In a hobby gearmotor, this gear passes the drive to the output wheel. Height z is measured from the housing's seam, radius from the gear's own axis.

- Axis: a fixed, ground 2 mm steel pin.
- Input: 16-tooth acetal pinion, module 0.5, unshifted, 12 mm away, teeth from z = 0.9 to 5.35.
- Output: 36-tooth acetal wheel, module 0.5, shift −0.3, also 12 mm away, from z = 5.5 to 7.6.
- Below: a 4.6 mm boss of another turning gear, made of PA6, ends at z = 1.8; round it, that gear's teeth reach radius 3.65 mm and end at z = 1.2. Above: a fixed face at z = 8.0.
- A motor pinion lies crosswise underneath, beyond radius 4.7 mm, and reaches up to z = 2.85.
- Duty: 30 mN·m at stall, 600 rpm free, in grease.
- Yearly need: 100,000.

Both partners are acetal, so this gear is moulded in nylon PA6 to avoid running like on like at the teeth. Its hub does meet nylon, on the boss below, but spur teeth give almost no thrust there. With 12 mm between axes and module 0.5, each pair has 48 teeth: 32 on the wheel and 12 on the pinion. The small pinion is shifted by +0.3, which thickens its roots and matches the output wheel.

The pinion is the loaded end. It carries 30 / 3 = 10 N before the mesh's loss, over 2.1 mm of width: about 32 MPa with a form factor of 0.3. The 1.5 mm wheel starts at z = 3.4, so it passes 0.55 mm above the motor pinion.

The hub below is 7.8 mm across, wider than the boss it runs on. That leaves a rim outside the boss for three gates, so no gate mark touches a running face. It still stays 0.8 mm inside the motor pinion's end. A gate's stub may stand at most 0.6 mm proud: the teeth below are 0.75 mm away, less 0.15 mm of float. From z = 1.95 to 7.85 the gear has 0.15 mm of float at each end. The bore is 2.1 mm.

CAD program (build123d, mm):

```python
"""Second gear."""

from math import acos, cos, degrees, pi, radians, sin, tan
from build123d import *

SIDES = (-1, 1)
DRAFT = 1
LEAD_IN = 0.3
CASE_W = 18.8
CASE_WALL = 1.2
THRUST_H = 0.2
END_FLOAT = 0.15
GEAR_RUN = 0.1  # play of the bore on its ground pin, across the diameter
CASE_FLOOR = CASE_W / 2 - CASE_WALL
THRUST_Z = CASE_FLOOR - THRUST_H
MODULE, PRESSURE_ANGLE, TOOTH_THINNING, SHIFT = 0.5, 20, 0.05, 0.3
WHEEL_TOOTH = (1.3, 1.35)
PINION_TOOTH = (1, 1.55)
Z_SECOND = 32
Z_SECOND_PINION = 12
PIN_D = 2
WIDE_HUB_D = 7.8
STUB_ROOM = 0.6
CROWN_LEVELS = (-6, -4.1, -3, 1.2)  # heights of the gear below; the last is the top of its pinion, and its boss stands STUB_ROOM higher
SECOND_LEVELS = (CROWN_LEVELS[3] + STUB_ROOM + END_FLOAT, 3.4, 4.9, THRUST_Z - END_FLOAT)


def polar(radius, angle):
    return radius * cos(radians(angle)), radius * sin(radians(angle))


def section(points, radii=0):
    """A closed outline in the XZ plane; radii rounds its corners, one for each point."""
    with BuildSketch(Plane.XZ) as outline:
        with BuildLine():
            Polyline(*points, close=True)
        make_face()
        for point, radius in zip(points, radii or ()):
            if radius:
                fillet(outline.vertices().sort_by_distance((*point, 0))[0], radius)
    return outline.sketch


def discs(diameter, places, z=0):
    with BuildSketch(Plane.XY.offset(z)) as outline:
        with Locations(*places):
            Circle(diameter / 2)
    return outline.sketch


def bore(diameter, start, end):
    """A hole along z, with a lead-in at its start."""
    r, way = diameter / 2, 1 if end > start else -1
    with BuildPart() as hole:
        revolve(section([(0, start), (r + LEAD_IN, start), (r, start + way * LEAD_IN), (r, end), (0, end)]), Axis.Z)
    return hole.part


def gear_outline(teeth, shift, z, tooth):
    """Involute teeth, each flank an arc through three points of the involute."""
    pitch, alpha, (addendum, dedendum) = MODULE * teeth / 2, radians(PRESSURE_ANGLE), tooth
    base, tip, root = pitch * cos(alpha), pitch + MODULE * (addendum + shift), pitch - MODULE * (dedendum - shift)
    thickness = MODULE * (pi / 2 + 2 * shift * tan(alpha)) - TOOTH_THINNING

    def half_angle(radius):
        roll = acos(min(1, base / radius))
        return degrees(thickness / (2 * pitch) + tan(alpha) - alpha - tan(roll) + roll)

    start = max(base, root)
    flank = [(r, half_angle(r)) for r in (start, (start + tip) / 2, tip)]
    with BuildSketch(Plane.XY.offset(z)) as outline:
        with BuildLine():
            for k in range(teeth):
                at, foot = k * 360 / teeth, flank[0][1]
                for s in SIDES:
                    ThreePointArc(*[polar(r, at + s * a) for r, a in flank])
                    if start > root:
                        Line(polar(root, at + s * foot), polar(start, at + s * foot))
                Line(*[polar(tip, at + s * flank[2][1]) for s in SIDES])
                Line(polar(root, at + foot), polar(root, at + 360 / teeth - foot))
        make_face()
    return outline.sketch


levels = SECOND_LEVELS
hub = WIDE_HUB_D
wheel = Z_SECOND
wheel_shift = 0
pinion = Z_SECOND_PINION
pinion_shift = SHIFT

foot, back, face, top = levels
with BuildPart() as gear:
    extrude(discs(hub, [(0, 0)], foot), back - foot, taper=-DRAFT)
    extrude(gear_outline(wheel, wheel_shift, back, WHEEL_TOOTH), face - back)
    extrude(gear_outline(pinion, pinion_shift, face, PINION_TOOTH), top - face)
    add(bore(PIN_D + GEAR_RUN, foot, top), mode=Mode.SUBTRACT)

result = gear.part
```
